The lower half of a lit globe's ball needs a bearing, a lamp opening and a joint to the upper half. It is backed onto a printed PVC map film and must pass light evenly.

Datum is the ball's centre, north up.

- Film: outside radius 160 mm, thickness 0.25 mm, polar hole 63 mm across, with a notch of 1.5 mm radius in its edge at +Y, which keys the map in the mould. It ends 0.5 mm below the equator.
- Upper half: its rim is cut inside to a taper, radius 159.4 mm at the equator and 159.0 mm at 2.25 mm up. It has one lug, at +Y, 4.7 mm wide at the equator and widening upward with 60 degree flanks. The two halves are cemented.
- Bearing: a fixed flange, 66 mm across, faces north at -157.5 mm. Fins on it reach a radius of 29.75 mm and lean inward as they rise.

The ball turns on that flange, with up to 96 N along the axis and 21 N sideways. A 37 mm bulb must pass the opening aslant when the ball is lifted off. Yearly need: 30,000.

Translucent SAN, moulded behind the film, bonds to the PVC and gives an even 1.2 mm wall. The sprue is at the pole, and the lamp opening is cut out afterwards, which removes its mark.

Round the opening stands a collar, 63 mm outside to fill the film's hole and 60 mm inside. It runs round the fins with 0.25 mm of play a side, and gives the bulb as wide a way out as the film's hole allows. The collar is 3.5 mm high, and its end face lies at -157.5 mm, just proud of the map, so the ball rides on the collar and not on the print. At 96 N that face carries 96 / 290 mm² = 0.33 MPa.

The joint is a lip 2.2 mm high that tapers from about 0.8 to 0.4 mm thick. It centres the upper half, leaves 0.05 mm for cement, and stays within the wall, so it casts little shadow. A notch, 4.9 mm wide at the equator and 7.5 mm at the lip's edge, takes the lug.

The model, in OpenSCAD:

```openscad
// South shell.

$fn = 360;

DRAFT = 0.5;  // degrees, on the opening and the lip's inside
SLOPE = tan(DRAFT);
BALL_R = 160;
FILM_T = 0.25;
SHELL_T = 1.2;
SHELL_R = BALL_R - FILM_T;
INNER_R = SHELL_R - SHELL_T;
LAP_H = 2.2;
LAP_LAND = 0.4;
LAP_KEY_W = 10;
LAP_KEY_FLANK = 60;
OPENING_D = 60;  // passes a C37 candle bulb aslant, as the ball is lifted off
COLLAR_D = OPENING_D + 3;  // south bearing
COLLAR_H = 3.5;
COLLAR_Z = -157.5;

// Height of a sphere at the distance r from its axis.
function rise(radius, r) = sqrt(radius^2 - r^2);

// Points of an arc between two angles, without its first point.
function arc(centre, r, start, end, fn = $fn) =
    let (n = ceil(abs(end - start) / 360 * fn))
    [for (i = [1 : n])
        let (a = start + (end - start) * i / n)
        centre + r * [cos(a), sin(a)]];

// fillet between the collar's tapered wall and the inner sphere
fillet_r = SHELL_T / 2;
taper = atan(0.1 / COLLAR_H);
normal = [cos(taper), sin(taper)];
along = [sin(taper), -cos(taper)];
offset = [COLLAR_D / 2, COLLAR_Z] * normal + fillet_r;
centre = normal * offset + along * rise(INNER_R - fillet_r, offset);
outward = atan2(centre[1], centre[0]);

// half ball with the lap at the equator and the collar, whose end face carries the ball
module shell() {
    rotate_extrude()
        polygon(concat(
            [
                [OPENING_D / 2, COLLAR_Z],
                [COLLAR_D / 2, COLLAR_Z],
                [COLLAR_D / 2, -rise(SHELL_R, COLLAR_D / 2)],
            ],
            arc([0, 0], SHELL_R, -acos(COLLAR_D / 2 / SHELL_R), 0),
            [
                [SHELL_R - LAP_LAND, 0],
                [INNER_R + LAP_LAND, LAP_H],
                [INNER_R + SLOPE * LAP_H, LAP_H],
                [INNER_R, 0],
            ],
            arc([0, 0], INNER_R, 0, outward),
            arc(centre, fillet_r, outward, taper - 180, fn = 48),
            [
                [COLLAR_D / 2 - 0.1, COLLAR_Z + COLLAR_H],
                [OPENING_D / 2 + SLOPE * COLLAR_H, COLLAR_Z + COLLAR_H],
            ]
        ));
}

// key, LAP_KEY_W wide at its top
flank = 2 * LAP_H / tan(LAP_KEY_FLANK);

module key() {
    translate([0, BALL_R, 0])
        rotate([90, 0, 0])
            linear_extrude(BALL_R)
                polygon([
                    [-LAP_KEY_W / 2 + flank, 0],
                    [LAP_KEY_W / 2 - flank, 0],
                    [LAP_KEY_W / 2, 2 * LAP_H],
                    [-LAP_KEY_W / 2, 2 * LAP_H],
                ]);
}

difference() {
    shell();
    key();
}
```
